- Presses a bronze shoe onto a micrometer's spindle when a small lever is swung; 3,000 a year.
- Datum: the spindle's axis; heights run up from it.
- Threaded hole: M5 × 0.5, from 3.45 to 6.0. Above it, a 5.5 mm clearance hole to 7.1.
- Top of the shoe: 3.95. With the lever open the screw must stand about 0.05 mm clear of it.
- Lever: underside at 7.6, with a socket 4.1 mm across and 1.5 mm deep. It is zinc, must not slip on the screw, and is set at the right angle when fitted.
- An M2.5 × 5 countersunk screw, its head's top at 10.7, holds the lever down.
- Load: 200 N on the shoe and about 0.12 N·m from the lever, many times a day.

The fine thread does two things: 40° of swing closes the 0.056 mm gap, and the screw holds itself when the finger lets go.

The thread is 2.8 mm long, of which about 1.6 mm, some three pitches, is engaged behind the chamfered tip. Above it a 4.2 mm neck passes through the frame and ends in a straight knurl. Pressed into the lever's 4.1 mm socket, the knurl bites into the zinc at whatever angle is chosen at assembly, and can be reset a tooth further on.

An M2.5 hole runs right through, which is simpler to tap than a blind one in a screw only 5.1 mm long. The tip is then a ring of about 9 mm², and 200 N gives 22 MPa on the bronze.

It is turned from 42CrMo4, hardened to 34 HRC so that thread and knurl last, and blackened.

CAD program (CadQuery, mm):

```python
"""Lock screw, its threads and knurl drawn plain. z = 0 is its tip, LOCK_Z above the spindle's axis when the lever is open."""

import cadquery as cq

PITCH = 0.5
EDGE, LEAD_IN = 0.2, 0.4
LOCK_D = 5
LOCK_THREAD_L = 2.8
SHOE_Z = 2.8
SHOE_H = 1.15
LOCK_NECK_D = 4.2
SOCKET_DEPTH = 1.5
LOCK_TOUCH = 40
HUB_Z = 7.6
LEVER_SCREW = (2.5, 5)
LOCK_Z = SHOE_Z + SHOE_H + PITCH * LOCK_TOUCH / 360
LOCK_L = HUB_Z + SOCKET_DEPTH - LOCK_Z


def turned(*outline):
    """A solid about Z from its half section: (diameter, z) corners."""
    return (
        cq.Workplane("XZ")
        .polyline([(d / 2, z) for d, z in outline])
        .close()
        .revolve(360, (0, 0, 0), (0, 1, 0))
    )


screw = (
    turned(
        (LEVER_SCREW[0], 0),
        (LOCK_NECK_D, 0),
        (LOCK_D, LEAD_IN),
        (LOCK_D, LOCK_THREAD_L - LEAD_IN),
        (LOCK_NECK_D, LOCK_THREAD_L),
        (LOCK_NECK_D, LOCK_L),
        (LEVER_SCREW[0], LOCK_L),
    )
    .faces(">Z")
    .edges(cq.selectors.RadiusNthSelector(-1))
    .chamfer(EDGE)
)

result = screw
```
